This part turns with the lock on a panel board's door and catches a slotted keeper on the cabinet. Seen from the front, it swings from hanging down (open) to pointing right (locked).

Datum: the spindle's axis and the rear face of its 22 mm hub. From that face stands a 6 mm square, 1.6 long. When locked, its two M3 threads lie 5.1 right and 6.1 up, and diametrically opposite.

The keeper is an upright plate, 40.5 to 42 to the right. With the door shut, its slot runs from 0.8 in front of the hub's face to 4.2 behind, between 10 below the axis and 17 above. From 73 to 28 below, it opens to 3.3 in front; a ramp joins the two. Enter there; when open, stand clear.

The door's lip starts 57 right, 2.5 behind the hub's face. Hand load only, indoors; 1,000 a year.

A flat plate is enough, because hub and slot lie at the same depth. It is 2 mm S235, laser cut: that leaves 0.5 before the door's lip, and 0.8 in front and 2.2 behind in the keeper's slot.

The arm is 20 wide and reaches 56, so it passes the keeper by 14 and, when locked, ends 1 short of the lip. Its tip enters the slot about 38 below the axis, 10 below the start of the ramp.

The arm lies from 15 below the axis to 5 above. The upper M3 screw, 6 above, would miss it, so the plate widens there into a hub. Swung down, the hub still clears the keeper by 20.

Two 3.4 mm holes take the screws, which clamp the plate to the hub. Should it slip, the screws meet their holes after 1.4° and take the torque first; the 6.2 mm square hole backs them up, and meets its square at 1.9°. Thin zinc plating keeps the square's 0.1 play a side; two 2 mm holes hang the plate for it. A tail reaches 51 left.

The model, in build123d:

```python
"""Cam. Locked, its long arm points to +x, and +y is up. +z points to the front: the hub's rear face lies on z = 2."""

from build123d import *

SPINDLE_SQUARE, CAM_SCREW, CAM_SCREW_PITCH, CAM_SCREW_ANGLE = 6, 3, 16, 50
UNIT_PLAY = 0.1
CAM_THICK = 2
CAM_REACH, CAM_TAIL, CAM_ARM, CAM_EDGE = 56, 51, 20, -15
CAM_HUB_ROOT, CAM_HUB_TIP, CAM_HUB = 60, 47, 35
CAM_EYE, CAM_EYES = 2, [(-47.5, CAM_EDGE + CAM_ARM / 2), (18, 14)]  # small holes in tail and hub, by which it hangs for plating
CLEAR = {3: 3.4, 5: 5.5, 6: 6.6}
SIDES = (-1, 1)
CAM_SCREWS = [Vector(s * CAM_SCREW_PITCH / 2, 0).rotate(Axis.Z, CAM_SCREW_ANGLE) for s in SIDES]

step, hub = CAM_EDGE + CAM_ARM, CAM_EDGE + CAM_HUB
with BuildPart() as cam:
    with BuildSketch() as outline:
        Polygon((-CAM_TAIL, CAM_EDGE), (CAM_REACH, CAM_EDGE), (CAM_REACH, step), (CAM_HUB_ROOT / 2, step), (CAM_HUB_TIP / 2, hub),
                (-CAM_HUB_TIP / 2, hub), (-CAM_HUB_ROOT / 2, step), (-CAM_TAIL, step), align=None)
        fillet(outline.vertices().filter_by_position(Axis.X, -CAM_HUB_ROOT / 2, CAM_REACH), 1.5)
        fillet(outline.vertices().group_by(Axis.X)[0], CAM_ARM / 2 - 0.5)
        Rectangle(SPINDLE_SQUARE + 2 * UNIT_PLAY, SPINDLE_SQUARE + 2 * UNIT_PLAY, mode=Mode.SUBTRACT)
        with Locations(*CAM_SCREWS):
            Circle(CLEAR[CAM_SCREW] / 2, mode=Mode.SUBTRACT)
        with Locations(*CAM_EYES):
            Circle(CAM_EYE / 2, mode=Mode.SUBTRACT)
    extrude(amount=CAM_THICK)

result = cam.part
```
